A latch lever turns on the front of a meter box's steel cover. This part is its pivot.

- Cover: 1.6 mm sheet with a 4.1 hole. Both faces are within reach when the lever is fitted.
- Lever: 1.5 thick, with a 5.2 bore, lying against the cover's front.
- A wave washer in front of the lever, 5.3 bore and 0.5 thick, gives the friction that holds the lever where it is left. It works squeezed to 0.7 high.
- The lever must still turn by hand after years outdoors, without oil or paint.
- Behind the cover, a fixed steel lip stands 1.8 from the sheet and must not be touched.
- Size the pivot for the whole 150 N pull on the cover's foot, along its axis.
- It need never come apart.
- Yearly need: 20,000.

The lever must stay free however hard the pivot is fastened, so this is a shoulder rivet. It is cold headed from stainless 304 wire, which needs no coating that the lever could rub off.

The shoulder is 5 across, with 0.2 of play in the lever's bore. It is 2.2 long: 1.5 for the lever and 0.7 for the squeezed washer. It seats on the cover round the 4.1 hole, so closing the tail can't pinch the lever.

The domed head is 8 across and overlaps the washer's bore by 1.35 all round.

The tail is 3.9 across and is spun over behind the cover into a head 5.8 x 1.2. That leaves 0.6 to the lip behind. Under 150 N the tail sees 150 / 11.9 = 13 MPa, which is little for this steel.

The model, in OpenSCAD:

```openscad
// Rivet. A shoulder rivet; tail is the diameter and length of what stands behind the cover.

$fn = 96;

T = 1.6;
RIVET_D = 5;
RIVET_HEAD = 8;
RIVET_DOME = 2.2;
RIVET_RIM = 0.5;
RIVET_SHOULDER = 2.2;
RIVET_TAIL = 3.9;
RIVET_SET = [5.8, 1.2];
tail = RIVET_SET;
eps = 0.01;

module profile() {
    top = RIVET_SHOULDER + RIVET_DOME;
    rise = RIVET_DOME - RIVET_RIM;
    dome_r = (pow(RIVET_HEAD / 2, 2) + pow(rise, 2)) / (2 * rise);
    dome_angle = asin(RIVET_HEAD / 2 / dome_r);
    steps = 24;

    polygon(concat(
        [
            [0, 0],
            [RIVET_D / 2, 0],
            [RIVET_D / 2, RIVET_SHOULDER],
            [RIVET_HEAD / 2, RIVET_SHOULDER]
        ],
        [
            for (i = [steps : -1 : 0])
                let (a = dome_angle * i / steps)
                [dome_r * sin(a), top - dome_r + dome_r * cos(a)]
        ]
    ));
}

module rivet() {
    rotate_extrude() profile();
    translate([0, 0, -T - eps])
        cylinder(d = RIVET_TAIL, h = T + 2 * eps);
    translate([0, 0, -T - tail[1]])
        cylinder(d = tail[0], h = tail[1]);
}

rivet();
```
